Three capacitor cans of 0.78 kg, 76.9 mm across, stand in a row through the partition of a motor drive, and one part must hold them against 15 g shocks, 344 N in all, while pressing each 1 mm into a rubber bead at its foot, a ring 60 mm across, 2 mm high and on average 2 mm wide. From the partition's face and the row's middle, the cans are at x 0 and ±88 mm; their lids end 23.5 mm up in a raised rim, 64.9 mm across inside, round the terminals, and live copper plates begin at 28.5 mm. M5 studs, with washers 10 mm across under their nuts, stand at x ±121, y ±37.5 and at x ±44, y ±30, rubber flanges 87.4 mm across and 2 mm thick round the cans must be kept down, and the next row is 92 mm away; 4,000 rows are built a year.

One moulding holds a whole row, because the three cans share their studs and their rubber flanges need a common cover. Its plate, 266 x 91 mm, reaches over all three flanges, lies 2 mm above the partition and stays 1 mm clear of the next row.

Three hoods rise from it. Each has a 77.4 mm bore at the top, 0.25 mm clear of the can, and an inward lip that bears on the lid's rim and leaves the terminals free. Wall and lip are 3 mm thick, and the lip ends 2 mm below the live plates. At 15 g a can pushes with 115 N, or 0.5 N per mm round the rim; 4 mm from the hood's wall this bends the lip with about 1.3 MPa.

The bead pushes harder, and always. In EPDM with a modulus of 3 MPa, squeezed to half its height along all its 188 mm, it gives about 3 x 0.5 x 2 x 188 = 565 N a can. But rubber stiffens when it is squeezed this far, and may push twice as hard, so the clamp is drawn for 1,130 N. PC-ABS should stand under no more than 14 MPa for years. This push bends the hood's lip and wall with about 13 MPa; 2.5 mm thick, they would stand under 19 MPa.

Each stud between two hoods then holds 524 N, on a 30 mm bridge of plate with 22 mm of width beside the hole. The plain 2.5 mm plate would stand under about 86 MPa there, and under 43 MPa even at 565 N. So a rib 2 mm wide and 15 mm high joins the hoods across each of these studs, which leaves about 12 MPa, and a round collar leads it past the nut. Each stud at the row's ends holds 323 N, 8 mm out from its hood. Its collar is square, and one corner grows into the hood, about 5 mm wide, with about 10 MPa. Inside a collar the plate bends only between washer and wall, where a bevel thickens it: about 13 MPa. The collars are 12.6 mm wide inside, for a slim 8 mm socket. A 15 g shock adds a tenth to all these stresses for an instant.

Before the mould is made, a can is still to be pressed 1 mm into its bead on a scale, and should take no more than 1,130 N. The thin sheet on which the beads stand takes the same push and would bow away from it, so its designer is asked to back it for 1,130 N a can. The studs pull the partition the other way, with 3 x 1,130 = 3,390 N a row. It is thin sheet too, weakened by the cans' holes, and would bow toward the live plates, so its designer is asked to stiffen it for that pull.

The part lies between live cans and earthed sheet, so it is flame-retardant PC-ABS, injection moulded with 1 degree of draft on the hoods. Plastic would creep under tightened nuts. The eight holes are therefore 8.3 mm wide, for steel sleeves that carry the nuts' load to the partition. The washers reach 0.85 mm past the holes' edges and so hold the plate down; the nuts alone, 8 mm across flats, would not. Between two hoods this narrow rim, 24.4 mm2, squeezes the plate with 524 / 24.4 = 21 MPa for years, which is over the 14 MPa. Squeezing opens no cracks, but the plastic creeps: with a long-term modulus of some 1,000 MPa the 2.5 mm plate gives way by about 0.05 mm, which the bead's 1 mm makes up.

CAD program (build123d, mm):

```python
"""Capacitor clamp."""

import math
from build123d import *

def grid(xs, zs):
    return [(x, z) for z in zs for x in xs]


def pair(offset, middle=0):
    return (middle - offset, middle + offset)


SHEET = 1.5
DUCT = 135  # rear of the partition, measured from the drive's back
BAY = DUCT + SHEET  # the partition's face, where the part's Z is 0
FOAM_SET = 2
MODULE_HEIGHT = 30
BUS = DUCT + MODULE_HEIGHT  # level of the cans' terminals, where the live plates begin
CAN = 76.9
CAN_POST = 5
CAN_X = (-88, 0, 88)
CAN_TOP = BUS - CAN_POST
CLAMP, CLAMP_WALL = (266, 91), 2.5
CLAMP_SLEEVE = (5.3, 8, FOAM_SET + CLAMP_WALL)
CLAMP_HOLES = grid(pair(121), pair(37.5)) + grid(pair(44), pair(30))  # at the row's ends, and between the hoods
HOOD_WALL = 3
COLLAR, END_COLLAR, COLLAR_HEIGHT = 17, (15.2, 15.2), 15  # round between the hoods, square at the ends
COLLAR_RIB = (33.5, 2)  # its ends lie within the hoods' walls
WELL, WELL_FLOOR = 12.6, 11  # inside a collar: room for a socket, and for a washer
ON_BASE = (Align.CENTER, Align.CENTER, Align.MIN)
CUT = Mode.SUBTRACT


def front(datum, d=None):
    """Sketch in (x, z) at depth d; it extrudes toward the viewer."""
    return Plane((-datum[0], -datum[1], 0 if d is None else d - datum[2]), x_dir=(1, 0, 0), z_dir=(0, 0, 1))


def patch(us, vs, radius=0, mode=Mode.ADD):
    """A rectangle between two pairs of limits."""
    size = abs(us[1] - us[0]), abs(vs[1] - vs[0])
    with Locations((sum(us) / 2, sum(vs) / 2)):
        if radius:
            RectangleRounded(*size, radius, mode=mode)
        else:
            Rectangle(*size, mode=mode)


def drafted(datum, centre, size, radius, span, angle, mode=Mode.ADD):
    """A block that has its size at span[0], and widens by the angle on the way to span[1]."""
    sections = []
    for d, grow in zip(span, (0, abs(span[1] - span[0]) * math.tan(math.radians(angle)))):
        with BuildSketch(front(datum, d)) as section:
            patch(pair(size[0] / 2 + grow, centre[0]), pair(size[1] / 2 + grow, centre[1]), radius and radius + grow)
        sections.append(section.sketch)
    loft(sections, ruled=True, mode=mode)


def bosses(datum, points, diameter, span, angle=0, mode=Mode.ADD):
    """Round bosses or bores that have their diameter at span[0], and widen by the angle on the way to span[1]."""
    height = abs(span[1] - span[0])
    radii = [diameter / 2, diameter / 2 + height * math.tan(math.radians(angle))]
    with Locations(front(datum, min(span))), Locations(*points):
        if angle:
            Cone(*(radii if span[1] > span[0] else radii[::-1]), height, align=ON_BASE, mode=mode)
        else:
            Cylinder(diameter / 2, height, align=ON_BASE, mode=mode)


def roots(part, z):
    """The inside corners in which walls, ribs and bosses rise from the flat faces at this Z."""
    faces = part.faces().filter_by(Plane.XY).filter_by_position(Axis.Z, *pair(0.01, z))
    return [edge for face in faces for edge in face.edges()
            if any(part.is_inside(edge @ 0.5 + (face.normal_at() + face.normal_at().cross(edge % 0.5) * way) * 0.1) for way in pair(1))]


# Three hoods press a row of cans on to the beads at their feet; steel sleeves bear the nuts' load, and the plate keeps the rubber flanges down
# The beads push for years, so ribs and collars stiffen the plate at its studs
datum, cans, under = (0, 0, BAY), grid(CAN_X, [0]), BAY + FOAM_SET
face, bevel = under + CLAMP_WALL, (WELL - WELL_FLOOR) / 2
crest = face + COLLAR_HEIGHT
with BuildPart() as clamp:
    drafted(datum, (0, 0), CLAMP, 4, (under, under + CLAMP_WALL), -2)
    bosses(datum, cans, CAN + 0.5 + 2 * HOOD_WALL, (CAN_TOP + HOOD_WALL, face), 1)
    bosses(datum, cans, CAN + 0.5, (CAN_TOP, under), 1, CUT)
    bosses(datum, cans, CAN - 12, (CAN_TOP, CAN_TOP + HOOD_WALL), 2, CUT)
    fillet([edge for d in (face, CAN_TOP) for edge in roots(clamp.part, d - BAY)], CLAMP_WALL / 2)
    bosses(datum, CLAMP_HOLES[4:], COLLAR, (crest, face), 0.6)
    for at_end, between in zip(CLAMP_HOLES[:4], CLAMP_HOLES[4:]):
        drafted(datum, at_end, END_COLLAR, 3, (crest, face), 0.6)
        drafted(datum, between, COLLAR_RIB, 0, (crest, face), 0.6)
    bosses(datum, CLAMP_HOLES, WELL_FLOOR, (face, face + bevel), 45, CUT)
    bosses(datum, CLAMP_HOLES, WELL, (face + bevel, crest), 0.6, CUT)
    bosses(datum, CLAMP_HOLES, CLAMP_SLEEVE[1] + 0.3, (under, face), mode=CUT)

result = clamp.part
```
